Please design the sliding head that joins a gripper's pull rod to its finger link. Ten a year.

Measure from its rear end face, along the axis. A yoke rests against that face. The 2 mm rod enters there, with an M2 thread and a 1.5 mm point, and must bottom exactly 5.5 mm in, because that depth sets a spring's preload. A 2 mm dowel crosses the axis at 10.85 mm and must sit tight. On it hangs a link 1 mm thick, with an eye of 2.1 mm radius, which swings a few degrees.

The head slides about 5 mm in a reamed 5.0 mm bore of a nylon housing, 11 mm long. Two latch pawls sit on the dowel's ends with their inner faces 5.2 mm apart, and the head must pass between them. The rod pulls with up to 50 N. When the latch holds, the dowel pushes sideways with up to 65 N.

A round slider with an axial thread is lathe work, so it is turned and tapped from 7075 bar. Only the pin seat and the fork slot need a second machine. Metal keeps the dowel tight: 65 N on two prongs of about 1.9 mm is 65 / 7.4 = 9 MPa, far below what 7075 bears.

The diameter is 4.92 mm. That runs freely in the 5 mm bore and passes between the pawls with 0.14 mm on each side.

The rod's hole is drilled 5.5 mm deep and tapped for 4.7 mm, so the rod's point lands on the bottom and fixes the preload. At the front a slot 1.2 mm wide and 5.5 mm deep takes the link, and ends about 3 mm behind the pin, clear of the eye. Some 2.3 mm of solid metal remains between slot and hole. The head ends 2.5 mm past the pin.

The part in OpenSCAD (millimetres):

```openscad
// Crosshead.

$fn = 96;
eps = 0.01;

lead_in = 0.3;
run = 0.04;  // off the radius of what runs in a reamed bore
m2_pitch = 0.4;
metal_seat = 1.98;
pull_crank = 5.2;
pull_angle = 74;
pull_link_l = 15;
rod_z = 1.5;
rod_d = 2;
yoke_front = -24;
crosshead_d = 5;
crosshead_nose = 2.5;
crosshead_slot = 1.2;
crosshead_slot_l = 5.5;
rod_in = 5.5;
rod_tap_depth = 4.7;

function polar(r, angle) = [r * cos(angle), r * sin(angle)];

function crosshead_x(knuckle) =
    let (p = polar(pull_crank, pull_angle + knuckle))
    p[0] - sqrt(pow(pull_link_l, 2) - pow(p[1] - rod_z, 2));

crosshead_l = crosshead_x(0) + crosshead_nose - yoke_front;

// A cylinder that stands on z = 0, chamfered at both ends.
module chamfered_cylinder(r, h, c) {
    rotate_extrude()
        polygon([[0, 0], [r - c, 0], [r, c], [r, h - c], [r - c, h], [0, h]]);
}

// A blind M2 hole that runs up from the origin.
module tapped_hole(tap_depth, hole_depth) {
    translate([0, 0, -eps]) {
        cylinder(d = rod_d, h = tap_depth + eps);
        cylinder(d = rod_d - m2_pitch, h = hole_depth + eps);
    }
}

// the yoke bears on its end at z = 0
difference() {
    chamfered_cylinder((crosshead_d - 2 * run) / 2, crosshead_l, lead_in);

    tapped_hole(rod_tap_depth, rod_in);

    translate([-crosshead_d / 2, -crosshead_slot / 2, crosshead_l - crosshead_slot_l])
        cube([crosshead_d, crosshead_slot, crosshead_slot_l + eps]);

    translate([0, 0, crosshead_l - crosshead_nose])
        rotate([90, 0, 0])
            cylinder(d = metal_seat, h = crosshead_d, center = true);
}
```
